An optical encoder rides on the rear end of a motor shaft, in its own bearings. This part keeps its body from turning with the shaft, yet lets it follow the shaft.

- Datum: shaft axis and the flat seat on the motor's rear shield.
- Shield: two M2 threads at radius 13.3 mm, at 135° and 315°. Inside a 22.8 mm circle the seat is sunk 0.6 mm.
- Encoder: two M2 threads in posts at radius 13.3 mm, at 45° and 225°. Its underside is 0.9 mm above the seat, and its bearing, 12 mm across, comes down to 0.4 mm; the posts come down to meet this part. Pockets in the shield take the screw heads below them. Two notches in the encoder's edge, 5 mm wide, leave room for the heads of the shield's screws and for a driver.
- The shaft, 6 mm thick, passes through the middle.
- Motion: a few hundredths of a millimetre across the shaft every turn, and up to 0.1 mm along it as the motor warms.
- Turning must be resisted stiffly, without play.
- 100,000 a year.

Sliding pins would have play, and play reads as a false angle. A flat spring has none. It is stamped from 0.2 mm 301 strip.

A square frame, 14.4 mm across, floats between the screws. Two parallel links tie it to the shield and two at right angles tie it to the encoder, so one pair gives way in each direction across the shaft.

Each link is 0.8 mm wide and about 11.6 mm long. Along its length it has 193,000 × 0.16/11.6 = 2700 N/mm, and this resists turning. Sideways it has only about 13 N/mm, and through its thickness 0.8 N/mm. So 0.1 mm of shaft growth loads the encoder's bearings with less than 0.1 N.

The links run tangentially, from a root at one corner to a 4 mm eye at the next. The shield's two eyes lie on the seat at the edge of the sunk circle, and frame and links flex over it. The encoder's two eyes hang over the pockets. The 10.4 mm hole clears the shaft.

The part in OpenSCAD (millimetres):

```openscad
// Encoder mount.

$fn = 96;

CLEARANCE = 2.4;  // for an M2 screw
ENCODER_POST_R = 13.3;
MOUNT_T = 0.2;
MOUNT_FRAME = 14.4;
MOUNT_BORE = 10.4;
MOUNT_LINK = 0.8;
MOUNT_SLIT = 0.5;
MOUNT_ROOT = 3;
MOUNT_EYE = 4;
CORNER_R = 1.2;
EYE_FILLET = 0.5;
STEP = 360 / $fn;

function turned(p, a) = [p[0] * cos(a) - p[1] * sin(a), p[0] * sin(a) + p[1] * cos(a)];

function arc(centre, r, from, to) =
    let (n = ceil(abs(to - from) / STEP))
    [for (i = [0:n]) let (a = from + (to - from) * i / n) centre + r * [cos(a), sin(a)]];

// Where the spring is screwed to the feet of the encoder's posts.
module encoder_posts() {
    for (a = [45, 225]) rotate(a) translate([ENCODER_POST_R, 0]) children();
}

// Where the spring is screwed to the shield; a driver reaches these screws through the encoder's notches.
module encoder_notches() {
    for (a = [135, 315]) rotate(a) translate([ENCODER_POST_R, 0]) children();
}

// A square frame. A link runs along each of its sides, from a root at one corner to a screw's eye at the next.
module mount_outline(root = MOUNT_ROOT) {
    half = MOUNT_FRAME / 2;
    eye = ENCODER_POST_R * sin(45);
    inner = half + MOUNT_SLIT;
    outer = inner + MOUNT_LINK;
    slit_r = 0.4 * MOUNT_SLIT;

    // Centres of the fillets between link and eye, and their directions to the eye
    reach = MOUNT_EYE / 2 + EYE_FILLET;
    outer_x = outer + EYE_FILLET;
    inner_x = inner - EYE_FILLET;
    outer_dy = sqrt(pow(reach, 2) - pow(eye - outer_x, 2));
    inner_dy = sqrt(pow(reach, 2) - pow(eye - inner_x, 2));
    outer_a = atan2(outer_dy, eye - outer_x);
    inner_a = atan2(inner_dy, eye - inner_x);

    side = concat(
        arc([outer - CORNER_R, CORNER_R - half], CORNER_R, -90, 0),
        arc([outer_x, eye - outer_dy], EYE_FILLET, 180, outer_a),
        arc([eye, eye], MOUNT_EYE / 2, outer_a - 180 + STEP, inner_a + 180 - STEP),
        arc([inner_x, eye - inner_dy], EYE_FILLET, inner_a, 0),
        arc([inner - slit_r, root - half + slit_r], slit_r, 0, -90),
        arc([half + slit_r, root - half + slit_r], slit_r, -90, -180)
    );
    polygon([for (k = [0:3]) for (p = side) turned(p, 90 * k)]);
}

// Two parallel links tie the frame to the shield, and two across them to the encoder:
// stiff against turning, soft across the shaft, along it and in tilt.
module encoder_mount() {
    linear_extrude(MOUNT_T)
        difference() {
            mount_outline();
            circle(d = MOUNT_BORE);
            encoder_posts() circle(d = CLEARANCE);
            encoder_notches() circle(d = CLEARANCE);
        }
}

encoder_mount();
```
